The upper arm of a palletizing robot is an aluminium extrusion, and each end needs a coupling to a joint housing. Two per robot, 600 a year.

Extrusion: 100 mm square outside, 25 mm corners, with eight screw ports that can be tapped M8, at (±40, ±19) and (±19, ±40) from its axis.

Housing: a round end face 160 across, with a 116 mm pilot bore 8 deep, open to 111 behind that, and eight M8 threads on a 142 circle, the first at 22.5° from the extrusion's x axis. The housing is closed by then, so those screws can only be reached from the extrusion's side.

Cables with their plugs need 50 mm clear through the middle. An emergency stop bends the joint with 1.7 kN m. It's in view and gets wiped down.

With screws from both sides, the order settles the layout. Eight M8 × 30 screws first go through the flange into the extrusion's ports, their heads inside the housing's opening. Eight more then go down beside the extrusion into the housing.

It's turned from 6061, with the square socket milled. The extrusion sits 20 deep, 4 in the plate and 16 in a conical collar, with 0.3 play a side. At the corners the collar is still 3.3 thick. Spots of 14.5 cut into the cone give the outer heads room, 9 mm clear of the extrusion.

At 1.7 kN m the worst outer screw takes 4 × 1,700 / (8 × 0.142) = 6 kN. The worst inner one takes 8.7 kN if the socket helps not at all, or 240 MPa in an M8.

A 4 mm spigot, 115.85 across, centres it. The bore is 62 for the cables, the rim is 164, and the piece is tumbled and anodised.

CAD program (CadQuery, mm):

```python
"""Upper arm flange."""

import math
import cadquery as cq

CLEAR = {3: 3.4, 4: 4.5, 5: 5.5, 6: 6.6, 8: 9, 10: 11, 12: 13.5, 16: 17.5}  # clearance holes, ISO 273
HEAD = {3: 5.5, 4: 7, 5: 8.5, 6: 10, 8: 13, 10: 16, 12: 18, 16: 24}  # socket cap screws, ISO 4762
LEAD = 0.5  # lead-in chamfer
side, corner = 100, 25
port_m, port = 8, (40, 19)
flange_d, flange_t, collar = 164, 14, 16
pilot, pcd, m, bore = 116, 142, 8, 62
LINK_N = 8  # screws in each ring
LINK_FIT = 0.15  # play of a link flange's pilot
LINK_PLAY = 0.3  # of a profile in its socket
LINK_PILOT = 4  # a flange's spigot, and how far the profile sinks into its plate

collar_d = round(2 * (math.sqrt(2) * (side / 2 - corner) + corner) + 7)
top, floor, socket = flange_t + collar, flange_t - LINK_PILOT, side + 2 * LINK_PLAY
bore_r, pilot_r, flange_r = bore / 2, (pilot - LINK_FIT) / 2, flange_d / 2

flange = (
    cq.Workplane("XZ")
    .polyline([
        (bore_r, 1 - LINK_PILOT),
        (bore_r + 1, -LINK_PILOT),
        (pilot_r - LEAD, -LINK_PILOT),
        (pilot_r, LEAD - LINK_PILOT),
        (pilot_r, 0),
        (flange_r - LEAD, 0),
        (flange_r, LEAD),
        (flange_r, flange_t),
        (collar_d / 2, top),
        (bore_r, top),
    ])
    .close()
    .revolve(360, (0, 0), (0, 1))
)

profile_socket = (
    cq.Workplane("XY", origin=(0, 0, floor))
    .rect(socket, socket)
    .extrude(top - floor)
    .edges("|Z")
    .fillet(corner + LINK_PLAY)
)
flange = flange.cut(profile_socket)

a, b = port
flange = (
    flange
    .copyWorkplane(cq.Workplane("XY", origin=(0, 0, top)))
    .polarArray(pcd / 2, 180 / LINK_N, 360, LINK_N)
    .cboreHole(CLEAR[m], HEAD[m] + 1.5, collar, top)
    .copyWorkplane(cq.Workplane("XY", origin=(0, 0, floor)))
    .rarray(2 * a, 2 * b, 2, 2)
    .hole(CLEAR[port_m], flange_t)
    .copyWorkplane(cq.Workplane("XY", origin=(0, 0, floor)))
    .rarray(2 * b, 2 * a, 2, 2)
    .hole(CLEAR[port_m], flange_t)
)

result = flange
```
